- When a robot joint loses power, this part rises and stops a four-armed steel star on the motor's shaft. Six joints an arm make 18,000 a year.
- Datum: the face of an aluminium boss, with a reamed bore of 6.00 mm, 21.5 mm deep. The bore's mouth is countersunk to 7 mm, 0.5 mm deep.
- The star's arms sweep past between 3.5 and 5.0 mm above that face. Their tips end 2 mm short of the bore's axis.
- With power on, a solenoid's 2 mm rod presses from above and the part stays clear of the star. Without power, it rises by 3 mm.
- A coil spring, 3.2 mm across, lifts it. The spring's foot stands 22.8 mm below the face, and it is to be 8 mm long when pressed down.
- A blow is estimated at 1.7 kN, sideways. The spring gives only 0.3 to 0.6 N, so the part must slide freely.

The star's tips miss the bore's axis by 2 mm, so a plain 6 mm pin would catch them by only 1 mm. I give it a 9 mm head, which catches 2.5 mm. The head is 3 mm high: 0.5 mm under the star when down, and covering the star's full thickness when raised.

The blow acts 4.75 mm above the point where the bore begins to guide. It bends the 5.92 mm stem with 1,700 × 4.75 / 20.4 = 396 MPa, above the 340 MPa or so at which normalised C45 yields, so the pin is hardened to 50 HRC.

The stem is 21 mm long and keeps 17.3 mm of guidance when raised. The spring needs length too, so it stands in a pocket of 3.5 × 6.2 mm in the stem's end, below the bent section.

The pin is turned from bar, then ground on the stem. The 0.08 mm play in the bore lets so weak a spring lift it.

The model, in CadQuery:

```python
"""Brake pin. Raised, it is guided over 17.3: the star's blow presses 94 MPa on the bore's mouth, half of what A356-T6 yields at."""

import cadquery as cq

PIN_D = 6
PIN_PLAY = 0.08
PIN_LENGTH = 21
PIN_HEAD_D = 9
PIN_HEAD = 3
PIN_FILLET = 0.5
PIN_POCKET_D = 3.5
PIN_POCKET = 6.2


def brake_pin_section():
    """Half the section of a round piece, in (r, z)."""
    stem, pocket, seat = (PIN_D - PIN_PLAY) / 2, PIN_POCKET_D / 2, PIN_POCKET - PIN_LENGTH
    return (
        cq.Workplane("XZ")
        .moveTo(0, seat + 0.6 * pocket)
        .lineTo(pocket, seat)
        .lineTo(pocket, -PIN_LENGTH)
        .lineTo(stem - 0.2, -PIN_LENGTH)
        .lineTo(stem, -PIN_LENGTH + 0.2)
        .lineTo(stem, -PIN_FILLET)
        .tangentArcPoint((stem + PIN_FILLET, 0), relative=False)
        .lineTo(PIN_HEAD_D / 2, 0)
        .lineTo(PIN_HEAD_D / 2, PIN_HEAD)
        .lineTo(0, PIN_HEAD)
        .close()
    )


half = brake_pin_section()

result = half.revolve(360, (0, 0, 0), (0, 1, 0))
```
